A tappet turns the rise of a face cam into a straight 5 mm lift for the needle platen of a wafer probe station. From the centre of its roller, which is 16 mm across, 6 mm wide at the inner ring and sits on a 5 x 16 mm pin lying front to back: the table of a ball slide, 30 x 75 mm, lies 8 mm in front and is centred 58 mm up, with M3 threads 6 mm deep at ±11.5 mm across and ±25 mm along; a lift screw seats 108 mm up with an M8 stud 13 mm long. The platen presses down with about 200 N, and the cam's ramp, which rises 0.27 mm for each millimetre to the side, adds 200 N x 0.27 = 54 N sideways; 60 a year are needed, for a clean, dry room.

The tappet has to keep roller, slide and lift screw in one line, so it is a single bar of C45 steel, 30 x 16 mm in section, milled all over. Its width is that of the slide's table, and its thickness is the length of the roller's pin.

A slot 6 mm wide takes the roller and leaves two cheeks of 5 mm. They carry 200 N / (2 x 5 x 5 mm²) = 4 MPa under the pin. The pin's hole is 0.02 mm undersize, so the pin is pressed in and needs no clip. The slot ends 1 mm above the roller.

The foot tapers to 6 mm. The roller stands out only 3.5 mm below it, while the ramp climbs 15 x 0.27 = 4 mm over half the bar's width, so a square foot would strike the cam.

Four counterbores in the rear face are 4.5 mm deep. M3 screws of 16 mm then reach 4.5 mm into the table's threads and don't bottom.

CAD program (CadQuery, mm):

```python
"""Tappet. About the roller's centre."""

import cadquery as cq

M3_CLEAR, M3_HEAD = 3.4, 6.2
M8_PITCH, M8_CORE = 1.25, 6.8
GRIP = 0.02
RUN_OUT = 3  # a bored socket is so much deeper than the thread that it takes
GUIDE_W = 30
GUIDE_TABLE_ALONG = 25
GUIDE_TABLE_ACROSS = 11.5
ROLLER_W = 5
ROLLER_PIN = 5
TAPPET_T, TAPPET_H, TAPPET_GUIDE = 16, 108, 58
LIFT_STUD = 13
TAPPET_SINK = 4.5

half = GUIDE_W / 2
thread = LIFT_STUD + RUN_OUT

# Body, narrowed towards the roller
part = (
    cq.Workplane("XZ")
    .polyline([(3, -4.5), (half, 8), (half, TAPPET_H), (-half, TAPPET_H), (-half, 8), (-3, -4.5)])
    .close()
    .extrude(TAPPET_T / 2, both=True)
)

# Roller slot
part = part.cut(
    cq.Workplane("XY", origin=(0, 0, -5)).box(GUIDE_W, ROLLER_W + 1, 14, centered=(True, True, False))
)

# Roller pin
part = part.copyWorkplane(cq.Workplane("ZX", origin=(0, TAPPET_T / 2, 0))).hole(ROLLER_PIN - GRIP)

# Guide screws, sunk from the back
part = (
    part.copyWorkplane(cq.Workplane("ZX", origin=(0, TAPPET_T / 2, TAPPET_GUIDE)))
    .rarray(2 * GUIDE_TABLE_ALONG, 2 * GUIDE_TABLE_ACROSS, 2, 2)
    .cboreHole(M3_CLEAR, M3_HEAD, TAPPET_SINK)
)

# Blind thread for the lift stud: the core hole runs three pitches further.
part = part.copyWorkplane(cq.Workplane("XY", origin=(0, 0, TAPPET_H))).cboreHole(
    M8_CORE, 8, thread, thread + 3 * M8_PITCH
)

result = part
```
